Seal one upright side of a -80 °C freezer's door opening, against a room at 32 °C. The cabinet is 1,545 mm high, and similar lengths meet this one at its top and bottom corners. With the door shut, the plastic strips on cabinet and door face each other 16 mm apart. The cabinet's strip runs from 33 to 121 mm in from the outer edge. It is 2 mm thick and has 3 mm slots at 47 and 107 mm, each with a cavity behind it 6 mm wide and 8 mm deep. At 47 mm the door carries its own soft bulb, 8 mm high; elsewhere it is flat, but for an empty 3 mm slot at 107 mm. The seal must be replaceable by hand.

Cold is the first constraint: the inner edge sits next to air at -80 °C and must still spring back. A low-temperature grade of silicone stays elastic there. The shape is constant along its length, so it is extruded and cut at 45° to meet its neighbours.

Three hollow bulbs, each 24 mm wide, give three sealing lines with still air between them. The two inner ones are 19.5 mm high in a 16 mm space, a squeeze of 3.5 mm or 18%. The outer one is 11.5 mm, because it meets the door's 8 mm bulb, and together they make the same 19.5 mm. The walls are 1.5 mm, thin enough to fold rather than compress solid.

A 1.5 mm web joins the bulbs, so they go on as one strip. Two darts hold it. Their 2.8 mm stems fit the 3 mm slots, and their 5.2 mm barbs open in the cavities behind. They push in by hand and pull out again for replacement.

CAD program (OpenSCAD, mm):

```openscad
// Long gasket.

$fn = 96;

HEIGHT = 1980;
DECK_TOP = 435;
WALL = 135;
CAB_H = HEIGHT - DECK_TOP;
GAP = 20;
BULBS = [47, 77, 107];
BULB_W = 24;
BREAKER_T = 2;
SQUEEZE = 3.5;
DOOR_BULB = 8;

BULB_H = GAP - 2 * BREAKER_T + SQUEEZE;
CABINET_BULBS = [BULB_H - DOOR_BULB, BULB_H, BULB_H];
SKIN = 1.5;

module rounded_rectangle(width, height, r) {
    offset(r = r)
        square([width - 2 * r, height - 2 * r], center = true);
}

module bulb(height) {
    r = min(height - 2, 11);
    difference() {
        rounded_rectangle(BULB_W, 2 * height, r);
        rounded_rectangle(BULB_W - 2 * SKIN, 2 * height - 2 * SKIN, r - SKIN);
    }
}

// The barb's root runs up into the gasket's base.
module barb() {
    root = SKIN / 2;
    polygon([
        [-1.4, root], [-1.4, -2], [-2.6, -2], [-0.7, -7],
        [0.7, -7], [2.6, -2], [1.4, -2], [1.4, root]
    ]);
}

module section(bulbs, heights) {
    last = len(bulbs) - 1;
    difference() {
        for (i = [0 : last])
            translate([bulbs[i], 0])
                bulb(heights[i]);
        translate([-WALL, -2 * GAP])
            square([2 * WALL, 2 * GAP]);
    }
    translate([bulbs[0] - BULB_W / 2, 0])
        square([bulbs[last] - bulbs[0] + BULB_W, SKIN]);
    for (i = [0 : 2 : last])
        translate([bulbs[i], 0])
            barb();
}

// A length of a frame's profile; x runs in from the cabinet's edge.
module mitred(length) {
    intersection() {
        rotate([90, 0, 0])
            linear_extrude(height = length, center = true)
                children();
        linear_extrude(height = 4 * GAP, center = true)
            polygon([[0, -length / 2], [length / 2, 0], [0, length / 2]]);
    }
}

mitred(CAB_H)
    translate([0, BREAKER_T])
        section(BULBS, CABINET_BULBS);
```
